Hinged to a rear half, this front half of an indoor hand tool leads cables through a 20 mm passage, 64 mm long, into slit wrap, and must itself end the opening at 48° under a 60 N pinch or 20 N prising the nose tips apart. From the passage's centre at its mouth, the hinge is 15 mm up; the rear half offers two open 4.7 mm cradles, 2 mm wide, ending a 23 mm span centred 13.4 mm along, and at mid-span a hook of two springy prongs, 3.9 mm wide overall and 1.65 mm in inner radius. Its finger lever leans out 23°, its inner face 4.9 mm out at the hinge's height, with a 1.8 mm rib 4.9 mm tailward of mid-span; its seam tooth is 56 mm along, its notch 46 mm, and its hollow nose, tip 44 mm down, has a 2 mm wall; a 6.2 mm spring eye presses inward 15.8 mm out with up to 10 N, and 200,000 are made yearly.

Two 4.4 mm knuckles sit in the cradles and bear the push of the spring and the pinch. Between them, two cheeks hold a 3 mm pin and leave the hook 0.15 mm of play on each side, which also fixes the halves lengthwise. The pin's middle is flattened to pass under the prongs. Its round ends are barbs with 25° ramps and square backs, and catch each prong by 0.4 mm.

For the stop, a post stands about 9 mm off the lever, behind the grip. Prising puts 20 × 59 / 21.5 = 55 N on it. A cross rib spreads that into two deep ribs, 14.6 mm apart, which run down to the hinge and clear the rear lever's rib by about 0.6 mm at full opening, where the draft of both has thickened them.

A thin web reaches 3 mm into the rear half of the nose and aligns the tips. All of this draws square to the split face, so at this volume I injection mould it in black ABS, without slides, with a 2 mm wall.

The model, in build123d:

```python
"""Front shell."""

from functools import cache
from math import comb, cos, radians, sin, tan
from build123d import *

DRAFT, SHUT_DRAFT, EDGE_R = 1, 3, 0.4
WALL = 2
PLAY = 0.15
TUBE_L, TUBE_D, TAIL_D = 64, 25, 24
BORE_D, LEAD_IN = 22.5, 5
RIM_D, RIM_L, RIM_BEVEL = 25.8, 1.8, 0.4
FRONT_TOOTH_X, REAR_TOOTH_X, TOOTH_L, NOTCH_L = 46, 56, 7, 7.6
TOOTH_T, TOOTH_REACH, TOOTH_PLAY, TOOTH_TAPER = 1, 2, 0.1, 3
TIP, NOSE_ANGLE, TIP_SPREAD, CROTCH_R = Vector(-1, 0, -44), 45, 9.3, 2.3
NOSE_ROWS = [  # control points: crest x, z; keel x, z; half width
    (1, -20.5, 19.5, -36.5, 11.6),
    (10.5, -6, 33.5, -29, 13),
    (23.5, 4.5, 44.5, -23.5, 13.1),
    (37.5, 10.5, 50, -17, 12.6),
    (51, 12, 54.5, -12, 12.1),
    (63, 10.5, 63, -11.7, 11.6),
]
NOSE_SECTIONS, TIP_START = 25, 0.1  # the first section lies a tenth of a step from the tip
WEB_AT, WEB_T, WEB_REACH = 14, 1, 3
ARROW_AT, ARROW_ANGLE, ARROW_H = (27.5, -20.5), 30, 0.3
ARROW_L, ARROW_W, HEAD_L, HEAD_W = 18, 7.4, 6, 11.4
HANDLE_X, HANDLE_W, HANDLE_L, HANDLE_T = 13.4, 23, 26.8, 2
ROOT_Y, ROOT_Z, LEAN = 5.5, 11.3, 23
BEAD_R, BEAD_H = 1.4, 0.5
GRIP_AT, GRIP_PITCH, GRIP_COUNT, GRIP_L, GRIP_W, GRIP_H = 24.2, 1.2, 3, 17, 0.8, 0.25
SLOT_W, SLOT_TOP = 4.2, 31.4
RIB_PITCH, RIB_W, RIB_L, RIB_H = 17.6, 2, 22, 2
INNER_RIB_L = 13
FRONT_RIB_H = 3
SPINE_Z = 20
SPINE_TOP = 24
SPINE_TOP_H = 2.5
FRONT_SPINE_PITCH = 14.6
FRONT_SPINE_W = 1.4
OPENING = 48  # the lower seam then gapes 20.3 or more, and takes a bundle as thick as the passage
STOP_Z, STOP_W, STOP_T, GUSSET_H, GUSSET_ANGLE = 37, 5, 1.1, 1.5, 9
TIE_BACK, TIE_DROP = 11, 3  # a cross rib under the post leads its load to the front spines
HINGE_Z = 15
LAND_Z = 12.55
KNUCKLE_D = 4.4
KNUCKLE_FLAT = 1.9
KNUCKLE_W, CHEEK_W = 2, 2
PIN_D, CATCH, BARB_LEAD = 3, 0.4, 25
SEAT_Z, SEAT_Y, SEAT_W, SEAT_H, SEAT_R = -0.2, 14.7, 6.6, 7.8, 0.8
STEP_Y, STEP_W, STEP_H = 12.8, 6, 5.6
POCKET_W, POCKET_Y = 4, 12.7
WIRE_D = 1.2
EYE_R = 2.5
SLOPE = tan(radians(DRAFT))
REACH, EMBED = 20, 1  # from the seam to beyond a shell; how far a feature's root is sunk into the wall
HANDLE = Plane((0, -ROOT_Y, ROOT_Z), x_dir=(0, cos(radians(LEAN)), sin(radians(LEAN))), z_dir=(1, 0, 0))
BEAD = (BEAD_R - BEAD_H, HANDLE_L)
HOOK_W, HOOK_R, CHEEKS_W = SLOT_W - 2 * PLAY, PIN_D / 2 + PLAY, SLOT_W + 2 * CHEEK_W
AHEAD = Vector(1, 0, 0).rotate(Axis.Y, -NOSE_ANGLE)  # from the tip along the nose
EYE_Y = POCKET_Y + WIRE_D / 2 + EYE_R


@cache
def nose(inset):
    """The front half of the nose, inset from its skin."""
    tip, spread = TIP + AHEAD * inset, AHEAD.rotate(Axis.Y, -90) * (TIP_SPREAD - inset)
    net = [(tip, Vector(), Vector()), (tip, spread, Vector(0, spread.length, 0))]  # centre, half height, half width
    for x0, z0, x1, z1, half in NOSE_ROWS:
        up = Vector(x0 - x1, 0, z0 - z1) / 2
        net.append((Vector(x1, 0, z1) + up, up - up.normalized() * inset, Vector(0, half - inset, 0)))
    n = len(net) - 1
    with BuildPart() as part:
        for i in range(NOSE_SECTIONS):
            t = (i + TIP_START) / (NOSE_SECTIONS - 1 + TIP_START)
            centre, up, side = (sum((v * comb(n, k) * t**k * (1 - t) ** (n - k) for k, v in enumerate(guide)), Vector()) for guide in zip(*net))
            with BuildSketch(Plane(centre, x_dir=up, z_dir=side.cross(up))):
                with BuildLine():
                    arc = EllipticalCenterArc((0, 0), up.length, side.length, start_angle=0, arc_size=180)
                    Line(arc @ 1, arc @ 0)
                make_face()
        loft()
    return part.part


def blended(tube, inset):
    """The front half of the Y: the tube's outline, revolved and blended into the nose."""
    with BuildPart() as part:
        revolve(tube.face(), Axis.X.reverse(), 180)
        add(nose(inset))
        valley = [e for e in part.edges().filter_by(GeomType.BSPLINE) if e.center().Y < -WALL and e.center().X > 0]
        fillet(valley, CROTCH_R + inset)
    return part.part


def skin():
    """The outside of the Y, with the rim at its mouth."""
    with BuildSketch(Plane.XZ) as tube:
        Polygon((0, 0), (TUBE_L, 0), (TUBE_L, -TAIL_D / 2), (RIM_L, -TUBE_D / 2), (RIM_L - RIM_BEVEL, -RIM_D / 2), (0, -RIM_D / 2), align=None)
        ends = tube.vertices().group_by(Axis.X)
        fillet([end.sort_by(Axis.Y)[0] for end in (ends[0], ends[-1])], EDGE_R)
    return blended(tube.sketch, 0)


def room():
    # The cable passage, with a lead-in at the mouth; the nose is hollow and opens into it
    with BuildSketch(Plane.XZ) as tube:
        Polygon((0, 0), (TUBE_L, 0), (TUBE_L, WALL - TAIL_D / 2), (LEAD_IN, WALL - TUBE_D / 2), (0, -BORE_D / 2), align=None)
    return blended(tube.sketch, WALL)


def band(width, draft=DRAFT, x=HANDLE_X):
    """An upright prism, that wide at the seam. It narrows toward the front for the cavity, or by a negative draft toward the rear for the core."""
    lean = REACH * tan(radians(draft))
    with BuildPart() as part:
        with BuildSketch(), Locations((x, 0)):
            Polygon((lean - width / 2, -REACH), (width / 2 - lean, -REACH), (width / 2 + lean, REACH), (-width / 2 - lean, REACH), align=None)
        extrude(amount=3 * REACH, both=True)
    return part.part


def across(profile, width, draft=DRAFT, x=HANDLE_X):
    """A side profile, drawn along the hinge over that width."""
    with BuildPart() as part:
        extrude(Plane.YZ * profile, TUBE_L, dir=(1, 0, 0))
        add(band(width, draft, x), mode=Mode.INTERSECT)
    return part.part


def support(top, y=0):
    """A profile from the seam, or from y, into the handle, that reaches so far above the hinge axis."""
    back = HANDLE.from_local_coords((HANDLE_T / 2, (HINGE_Z + top - ROOT_Z) / cos(radians(LEAN))))
    foot = HANDLE.from_local_coords((HANDLE_T / 2, -EMBED / 2))
    with BuildSketch() as sketch:
        Polygon((y, HINGE_Z + top), (back.Y, HINGE_Z + top + (y - back.Y) * tan(radians(SHUT_DRAFT))), (foot.Y, foot.Z), (y, foot.Z), align=None)
    return sketch.sketch


def rib(length, height):
    """The profile of the handle at a stiffening rib."""
    with BuildSketch() as sketch, Locations(Location((-ROOT_Y, ROOT_Z), LEAN)):
        Polygon((0, -EMBED), (HANDLE_T + height, -EMBED), (HANDLE_T, length), (HANDLE_T, GRIP_AT), (0, GRIP_AT), align=None)
    return sketch.sketch


def spine(width, offset):
    # A deep rib from the land up past the stop, so far from the slot's middle; it carries the stop's load into the hinge
    corners = ((HANDLE_T + SPINE_TOP_H, SPINE_TOP), (HANDLE_T, HANDLE_L), (HANDLE_T / 2, HANDLE_L), (HANDLE_T / 2, -EMBED / 2))
    back = [(p.Y, p.Z) for p in map(HANDLE.from_local_coords, corners)]
    with BuildSketch() as side:
        Polygon((0, ROOT_Z), (0, SPINE_Z), *back, align=None)
    return across(side.sketch, width, -DRAFT, HANDLE_X + offset)


def slot():
    """The window for the spring, from the tube up through the handle."""
    with BuildPart() as part:
        with BuildSketch(Plane.XZ), Locations((HANDLE_X, 0)):
            Rectangle(SLOT_W, SLOT_TOP, align=(Align.CENTER, Align.MIN))
        extrude(amount=REACH, taper=-DRAFT)
    return part.part


def handle(inner_rib_h):
    """The front handle, before its slot is cut."""
    with BuildPart() as part:
        with BuildSketch(HANDLE):
            with Locations(BEAD):
                Circle(BEAD_R)
            split(bisect_by=Plane.YZ.offset(HANDLE_T), keep=Keep.BOTTOM)
            with Locations((0, -EMBED)):
                Rectangle(HANDLE_T, HANDLE_L + EMBED, align=Align.MIN)
        extrude(amount=TUBE_L)
        add(band(HANDLE_W), mode=Mode.INTERSECT)
        first, *_, last = part.faces().sort_by(Axis.X)
        inner, root = part.faces().sort_by(Axis((0, 0, 0), HANDLE.x_dir))[-1], part.faces().sort_by(Axis.Z)[0]
        fillet(first.edges() + last.edges() - inner.edges() - root.edges(), EDGE_R)
        with BuildPart() as grips:  # round-ended, and shallow enough to draw
            with BuildSketch(HANDLE.offset(HANDLE_X)):
                r = (GRIP_W**2 / 4 + GRIP_H**2) / (2 * GRIP_H)
                with Locations((r - GRIP_H, GRIP_AT)), GridLocations(0, GRIP_PITCH, 1, GRIP_COUNT):
                    Circle(r)
            extrude(amount=GRIP_L / 2, both=True)
            fillet(grips.edges().filter_by(GeomType.CIRCLE), EDGE_R)
        add([across(rib(RIB_L, RIB_H), RIB_W, -DRAFT, HANDLE_X + way * RIB_PITCH / 2) for way in (-1, 1)])
        add(across(rib(INNER_RIB_L, inner_rib_h), CHEEKS_W, -DRAFT))
        add(across(support(LAND_Z - HINGE_Z), HANDLE_W))  # a land fills the undercut between handle and seam
    return part.part


def arrow():
    """Raised on the flank; it points the way that the wrap travels."""
    with BuildPart() as part:
        with BuildSketch(Plane.XZ), Locations(Location(ARROW_AT, ARROW_ANGLE)):
            neck = ARROW_L - HEAD_L
            Polygon((0, -ARROW_W / 2), (neck, -ARROW_W / 2), (neck, -HEAD_W / 2), (ARROW_L, 0),
                    (neck, HEAD_W / 2), (neck, ARROW_W / 2), (0, ARROW_W / 2), align=None)
        extrude(amount=REACH)
        add(Pos(Y=-ARROW_H) * nose(0), mode=Mode.INTERSECT)
    return part.part


def seat():
    """The block for the spring's eye, with a lower step above it."""
    base = Plane.XZ.offset(BORE_D / 2 - EMBED)
    with BuildPart() as part:
        for z, y, width, height in ((SEAT_Z, SEAT_Y, SEAT_W, SEAT_H), (SEAT_Z + STEP_H / 2, STEP_Y, STEP_W, STEP_H)):
            with BuildPart():
                with BuildSketch(base), Locations((HANDLE_X, z)):
                    RectangleRounded(width, height, SEAT_R)
                block = extrude(amount=y + base.origin.Y, taper=DRAFT)
                fillet(block.edges().group_by(Axis.Y)[0], EDGE_R)
    return part.part


@cache
def half_shell():
    """The front half of the Y, with its arrow and spring seat."""
    with BuildSketch() as pocket, Locations((-EYE_Y - PLAY, SEAT_Z)):  # for the spring's eye
        Circle(EYE_R + WIRE_D / 2 + PLAY)
    with BuildPart() as part:
        add(skin())
        add(arrow())
        add(seat())
        fillet(part.edges(Select.NEW), EDGE_R)
        add(across(pocket.sketch, POCKET_W - 2 * POCKET_Y * SLOPE, -DRAFT), mode=Mode.SUBTRACT)
        add(room(), mode=Mode.SUBTRACT)
        arcs = part.edges().filter_by(GeomType.CIRCLE).filter_by(lambda e: e.radius > WALL)
        lips = [arcs.filter_by_position(Axis.X, x - PLAY, x + PLAY).sort_by(SortBy.RADIUS)[0] for x in (0, TUBE_L)]
        fillet(lips, EDGE_R)  # where the cables run in and out
    return part.part


def toothed(tooth_x, notch_x):
    top = lambda x: (TUBE_D + (TAIL_D - TUBE_D) * (x - TOOTH_L) / TUBE_L) / 2 - WALL + TOOTH_T
    with BuildPart() as part:
        add(half_shell())
        with BuildSketch(Plane.XZ), Locations((tooth_x, top(tooth_x))):
            Rectangle(TOOTH_L, TOOTH_T, align=(Align.CENTER, Align.MAX))
        extrude(amount=-TOOTH_REACH, taper=TOOTH_TAPER)
        with BuildSketch(Plane.XZ), Locations((notch_x, top(notch_x) + TOOTH_PLAY)):
            Rectangle(NOTCH_L, WALL, align=(Align.CENTER, Align.MAX))
        extrude(amount=TOOTH_REACH + PLAY, taper=TOOTH_TAPER, mode=Mode.SUBTRACT)
    return part.part


def nose_web():
    # Reaches into the rear shell's hollow and brings the halves of the nose into line as they shut
    with BuildPart() as part:
        with BuildSketch(Plane(TIP + AHEAD * WEB_AT + (0, WEB_REACH, 0), x_dir=AHEAD, z_dir=(0, -1, 0))):
            Rectangle(WEB_T, 2 * REACH)
        extrude(amount=REACH, taper=-DRAFT)
        add(nose(WALL / 2) + nose(WALL + PLAY).mirror(Plane.XZ), mode=Mode.INTERSECT)
    return part.part


def stop():
    # A gusseted post behind the grip meets the rear handle before the spring is overstrained
    under, face = STOP_Z - STOP_T, HANDLE.from_local_coords((HANDLE_T, 0))
    rear = Plane((0, -face.Y, face.Z - HINGE_Z), z_dir=Vector(0, -1, 0).rotate(Axis.X, -LEAN))  # its inner face, from the hinge
    rear = Plane(Pos(Z=HINGE_Z) * Rot(X=OPENING) * rear.location)
    end = rear.intersect(Axis((0, 0, under), (0, 1, 0))).Y
    with BuildSketch() as flange:
        Polygon((EMBED, STOP_Z), (-REACH, STOP_Z + REACH * SLOPE), (-REACH, under - REACH * SLOPE), (EMBED, under), align=None)
    with BuildSketch() as gusset:
        Polygon((end - GUSSET_H, under - GUSSET_H), (end, under + STOP_T / 2), (-REACH, under + STOP_T / 2),
                (-REACH, under - GUSSET_H - REACH * tan(radians(GUSSET_ANGLE))), align=None)
    with BuildPart() as part:
        add([across(flange.sketch, STOP_W, -DRAFT), across(gusset.sketch, STOP_T, -DRAFT)])
        add(across(Pos(-TIE_BACK, -TIE_DROP) * flange.sketch, FRONT_SPINE_PITCH, -DRAFT))
        split(bisect_by=Plane(face, z_dir=HANDLE.x_dir).offset(-EMBED))
        split(bisect_by=rear)
    return part.part


def pin():
    # Its flat passes under the prongs. Its round ends are the barbs, whose ramps press the prongs together
    barb_gap = HOOK_W - 2 * (HOOK_R * tan(radians(SHUT_DRAFT)) + CATCH)
    with BuildSketch() as rod, Locations((0, HINGE_Z)):
        Circle(PIN_D / 2)
    with BuildSketch() as flatted:
        add(rod.sketch)
        for tilt in (-DRAFT, DRAFT):
            split(bisect_by=Plane((0, HINGE_Z - PLAY), z_dir=(tan(radians(tilt)), 1, 0)), keep=Keep.BOTTOM)
    with BuildPart() as part:
        add(across(rod.sketch, CHEEKS_W, -DRAFT))
        for depth, angle in ((PIN_D, DRAFT), (-PIN_D, BARB_LEAD)):
            with BuildSketch(Plane.XZ), Locations((HANDLE_X, HINGE_Z)):
                Rectangle(barb_gap, 2 * PIN_D)
            extrude(amount=depth, taper=-angle, mode=Mode.SUBTRACT)
        add(across(flatted.sketch, CHEEKS_W, -DRAFT))
    return part.part


with BuildSketch() as knuckle:  # flat on top, to pass the cradle's lip
    with Locations((0, HINGE_Z)):
        Circle(KNUCKLE_D / 2)
    split(bisect_by=Plane((0, HINGE_Z + KNUCKLE_FLAT), z_dir=(SLOPE, 1, 0)), keep=Keep.BOTTOM)
    add(support(KNUCKLE_FLAT))
with BuildPart() as part:
    add(across(knuckle.sketch, HANDLE_W))
    add(band(HANDLE_W, -DRAFT), mode=Mode.INTERSECT)  # the mould's parting crosses the knuckles' ends
    add(band(HANDLE_W - 2 * KNUCKLE_W), mode=Mode.SUBTRACT)
    add([handle(FRONT_RIB_H), stop()])
    add([spine(FRONT_SPINE_W, way * FRONT_SPINE_PITCH / 2) for way in (-1, 1)])
    add(across(support(KNUCKLE_FLAT), CHEEKS_W, -DRAFT))  # cheeks carry the pin and hold the hook lengthwise
    add(slot(), mode=Mode.SUBTRACT)
    add(pin())
    add([toothed(FRONT_TOOTH_X, REAR_TOOTH_X), nose_web()])

result = part.part
```
